The square sleeve that holds the hot powder in a roll-out build unit is kept at up to 180 °C, and its front needs lagging so that a 300 W heater mat there warms the powder and not the room. Taking the mat's front face and the sleeve's lower edge as datum, the mat is flat and 320 mm wide, its connecting tab hangs 8 mm below the edge, a rim that should stay cooler lies 591 mm above it, lagging boards on the sleeve's two sides stand 357 mm apart and reach 25 mm forward of the mat, and the unit's posts begin 71 mm forward. Nothing loads the part but its own weight and the jolts of castors on a workshop floor at about 25 °C, and 300 are needed a year.

A flat face needs only a flat board: 356 × 590 × 25 mm of ceramic fibre, which 180 °C doesn't harm. It is sawn to size, with the fibre dust drawn off at the blade, and bonded to the mat, so no screw carries heat outward or pierces the heater.

Thickness decides the loss. With an assumed 0.08 W/m K, 25 mm lets through at most 0.08 × 155 K / 0.025 m × 0.21 m² = 104 W, about a third of the mat's power.  There is room for more than 25 mm, but at this thickness the front ends flush with the side boards.

The width leaves 0.5 mm to each side board, so it fits between them and still covers the corners. The top stops 1 mm short of the rim and doesn't press on it. The lower edge is level with the sleeve's, so the mat's tab stays free for its leads.

The model, in OpenSCAD:

```openscad
// Sleeve front insulation.
// The mat's front face lies at y = 151.5 and the sleeve's lower edge at z = 425; forward is -y, and x = 0 is the middle.

$fn = 96;

BED_Y = 330;
BORE = 334;
RIM_Z = 1016;
WALL = 10;
SLEEVE_FOOT = 425;
MAT = 1.5;
JACKET = 25;

module block(x0, x1, y0, y1, z0, z1) {
    translate([x0, y0, z0])
        cube([x1 - x0, y1 - y0, z1 - z0]);
}

face = BORE / 2 + WALL + MAT;

block(0.5 - face, face - 0.5, BED_Y - face - JACKET, BED_Y - face, SLEEVE_FOOT, RIM_Z - 1);
```
